On the undriven side of a finger joint, a side plate must link the pivot to the next piece. Datum: pivot axis; x along the finger; depth w outward from the drive's flank.

The drive carries a 4.4 mm stub that stands out to w 2.0. An acetal bush, 6.54 × 2 mm, runs on it and must stay 0.2 mm off the flank. Behind the pivot the drive has a raised pad, 19.6 mm wide, out to w 2.95, starting at x −9.8, with the two corners toward the pivot rounded to 6 mm. Inward of w 0 the drive's body is 19.6 mm wide too. The joint turns the drive from −13° to 98°, toward the palm (+y).

The next piece offers a face at w −0.8, from x 11.4 to 15.6, y ±9.8. Beyond x 15.6 it may stand as high as the pad. M2 cap screws enter it at (13.5, ±7.6).

Loads across the pivot reach about 20 N. Nothing may stand out beyond the pads, since fingers brush past objects. 480 a year.

The outer face can be no higher than the pads, so the plate runs from w 0.2 to 2.95 and is 2.75 mm thick. At the screwed end it steps inward by 1 mm to reach its seat. In so thin a plate I prefer 7075-T6 to a softer alloy. It is milled from flat bar, outer side first.

The bush sits in a blind 6.5 mm seat, flush with the inner face, and 0.75 mm of metal closes the outside. On the stub, with about 1.2 mm of contact after the chamfers, it bears only 20 / (4.4 × 1.2) = 3.8 MPa.

On the palm side the outline is a shallow outward arc that passes 4.1 mm from the pivot, just outside the bush's seat. The pad swings there at 9.8 mm. At 98° its rounded corner clears the plate by 0.3 mm, further along the arc. The inward step comes closest: its corner at (11.4, 9.74) clears the side of the drive's body by 11.4 × sin 98° + 9.74 × cos 98° − 9.8 = 0.13 mm, so the joint can just close. Behind the pivot the plate ends at x −7.8, 2 mm short of the pad.

The screw heads sink 2.4 mm into open corners, which a cutter reaches from the side. A row of three 1.8 mm holes crosses the plate at x 8.6.

The model, in CadQuery:

```python
"""Idle link cheek. x and y are the brief's; z = 0 lies 10.8 mm inside the drive's flank and z points inward, so w = -z - 10.8."""

import math
import cadquery as cq

MIDDLE = 38.4
WIDTH = 27.5
DEPTH = 19.6
TAIL = 27
PAD = WIDTH / 2
REBATE, DRIVEN_SEAT, IDLE_SEAT = 4.2, 11, -10
LEAD_IN = 0.3
SCREW_Y = 7.6
BUSH_D = 6.5
BUSH_SEAT = 2
CHEEK_END, CHEEK_R = 7.8, 4.5
CHEEK_ARC = [(12, DEPTH / 2), (0, 5.4), (-CHEEK_END, -4)]  # on the palm side, where the drive's pad passes
LINK_CHEEK = MIDDLE - TAIL + REBATE
LACING_D, LACING_PITCH, LACING_FROM_END = 1.8, 5, 7
HEAD_SINK = 2.4
METRIC = {1.6: (0.35, 1.8, 3, 1.5), 2: (0.4, 2.2, 3.8, 1.5), 3: (0.5, 3.4, 5.5, 2.5), 6: (1, 6.6, 10, 5)}
COUNTERBORE = 4


def cheek_screws(length):
    return [(length - REBATE / 2, y) for y in (-SCREW_Y, SCREW_Y)]


def lacing_holes(length):
    return [(length - LACING_FROM_END, k * LACING_PITCH) for k in (-1, 0, 1)]


length = LINK_CHEEK
outer = cq.Workplane("XY", origin=(0, 0, -PAD))
seat = cq.Workplane("XY", origin=(0, 0, -DRIVEN_SEAT))

# From the pivot to the screwed end at x = length
cheek = (
    outer.moveTo(*CHEEK_ARC[0])
    .threePointArc(*CHEEK_ARC[1:])
    .lineTo(-CHEEK_END, -DEPTH / 2)
    .lineTo(length, -DEPTH / 2)
    .lineTo(length, DEPTH / 2)
    .close()
    .extrude(PAD + IDLE_SEAT)
)
cheek = cheek.edges("|Z").edges("<X").edges(">Y").fillet(3)
cheek = cheek.edges("|Z").edges("<X").edges("<Y").fillet(CHEEK_R)

# Only the screwed end reaches the idle seat
cheek = cheek.cut(
    seat.center(length - REBATE - length, 0).rect(2 * length, 2 * DEPTH).extrude(DRIVEN_SEAT)
)

# Bush seat with its lead-in
cheek = cheek.cut(seat.circle(BUSH_D / 2).extrude(-BUSH_SEAT))
cheek = cheek.edges(cq.selectors.NearestToPointSelector((0, 0, -DRIVEN_SEAT))).chamfer(LEAD_IN)

# Screws, their heads sunk in pockets open to the end and the sides
cheek = cheek.cut(outer.pushPoints(cheek_screws(length)).circle(METRIC[2][1] / 2).extrude(PAD))
pockets = [(x + COUNTERBORE / 2, y + math.copysign(COUNTERBORE / 2, y)) for x, y in cheek_screws(length)]
cheek = cheek.cut(
    outer.pushPoints(pockets)
    .rect(2 * COUNTERBORE, 2 * COUNTERBORE)
    .extrude(HEAD_SINK)
    .edges("|Z")
    .fillet(COUNTERBORE / 2)
)

# Lacing
cheek = cheek.cut(outer.pushPoints(lacing_holes(length)).circle(LACING_D / 2).extrude(PAD))

result = cheek
```
